A small pet robot looks for furniture through a window in its chest; 10,000 windows are needed a year. Heights are from the floor. The opening is 64 mm wide and runs from 74 mm up to 101 mm in the middle and 104 mm at its upper corners. It crosses the seam between the lower and upper body at 84 mm, where it is widest. Both shells are 2.4 mm thick and curved, and the upper one must lift off with the window in it. Behind the window, 940 nm emitters and a receiver sit near 83 mm, and a 650 nm laser shines out at about 82.5 mm. A black rubber hood, 10 mm wide and reaching from 80.4 to 92.4 mm, keeps stray light from the receiver; it is glued to the window's inside and lifts off with it. Both wavelengths must pass while the inside stays hidden. Pets will paw and lick it.

The window has to pass red and infrared light and take a paw, so I mould it in tinted polycarbonate; acrylic would crack sooner. Its outside continues the curve of both shells, with 0.15 mm of play all round, and it is 2.6 mm thick. It is held only by the upper shell. A flange about 1.7 mm thick reaches 3 mm past the opening and is glued to the shell's inside, with 0.04 mm left for glue. The flange stops at 88 mm, 4 mm above the seam. Below that the window is a plain tongue that drops into the lower shell's opening, so the top still lifts off. The mould opens forward, and the gate sits on the flange, where nobody sees it.

The part in build123d (millimetres):

```python
"""Front window."""

import math
from bisect import bisect
from collections import namedtuple
from functools import cache
from itertools import accumulate
from build123d import *

SIDES = (1, -1)
WALL = 2.4  # outer shells
GAP = 0.2  # by which the window is thicker than the shells
Egg = namedtuple("Egg", "half front rear y z high blunt full square lean taper flat")
SEAM_Z = 84
CHEST = Egg(95, 104, 108, 41, SEAM_Z, 142, 2, 3.15, 2.55, 8, 0.02, 0.03)
BELLY = CHEST._replace(high=-59.6, blunt=3.7, full=2.08, lean=0, taper=0.015, flat=0.35)
WINDOW_HALF, WINDOW_TOP, WINDOW_HORN, WINDOW_BOTTOM = 32, 101, 104, 74


def sin(degrees):
    return math.sin(math.radians(degrees))


def cos(degrees):
    return math.cos(math.radians(degrees))


def box(x0, x1, y0, y1, z0, z1):
    return Solid.make_box(abs(x1 - x0), abs(y1 - y0), abs(z1 - z0), Plane((min(x0, x1), min(y0, y1), min(z0, z1))))


def oval(half, front, rear, square, count=24):
    """Points round a full oval."""
    turns = [52.5 + 360 * k / count for k in range(count)]
    reach = [(abs(cos(a)) ** square + abs(sin(a)) ** square) ** (-1 / square) for a in turns]
    return [(half * f * cos(a), (rear if sin(a) > 0 else front) * f * sin(a)) for a, f in zip(turns, reach)]


def loop(points):
    return Wire([Edge.make_spline(points, periodic=True, parameters=list(range(len(points) + 1)))])


def egg_section(e, t, inset=0.0):
    """The egg's outline at the share t of its height."""
    r = (1 - t ** e.full) ** (1 / e.blunt) * (1 - e.taper * t)
    z = e.z + (e.high - inset * math.copysign(1, e.high)) * t
    points = oval(r * (e.half - inset), r * (e.front - inset), r * (e.rear - inset), 2 + (e.square - 2) * r)
    return loop([(x, e.y + e.lean * t * t + y, z) for x, y in points])


def egg_end(e):
    return (1 - e.flat ** e.blunt) ** (1 / e.full)


@cache
def egg(e, inset=0.0, rows=13):
    """The egg lofted through evenly spaced sections; with inset, the room inside a wall."""
    shares = [egg_end(e) * sin(0.45 * k) for k in range(201)]
    side = [(e.half * (1 - t ** e.full) ** (1 / e.blunt), e.high * t) for t in shares]
    run = [0, *accumulate(map(math.dist, side, side[1:]))]
    return Solid.make_loft([egg_section(e, shares[bisect(run, run[-1] * k / (rows - 1)) - 1], inset) for k in range(rows)])


def window_plug(grow=0.0):
    """The front window's outline, drawn through the shell; it is widest at the seam."""
    side, horn, top, bottom = WINDOW_HALF + grow, WINDOW_HORN + grow, WINDOW_TOP + grow, WINDOW_BOTTOM - grow
    edges = []
    for s in SIDES:
        for bow in ([(side, SEAM_Z), (side - 0.3, 96), (side - 0.3, horn), (24, horn)], [(24, horn), (19, horn), (12, top), (0, top)],
                    [(side, SEAM_Z), (side - 0.3, bottom + 1), (24, bottom), (0, bottom)]):
            edges.append(Edge.make_bezier(*[(s * x, -80, z) for x, z in bow]))
    return Solid.extrude(Face(Wire(edges)), (0, 27, 0))


with BuildPart() as part:
    add([(egg(e) & window_plug(-0.15)).cut(egg(e, WALL + GAP)) for e in (CHEST, BELLY)])
    flange = window_plug(3).cut(window_plug(-2), box(-50, 50, -90, -30, 60, SEAM_Z + 4))  # glued inside the upper body
    add((flange & egg(CHEST, WALL + 0.04)).cut(egg(CHEST, WALL + 1.7)))

result = part.part
```
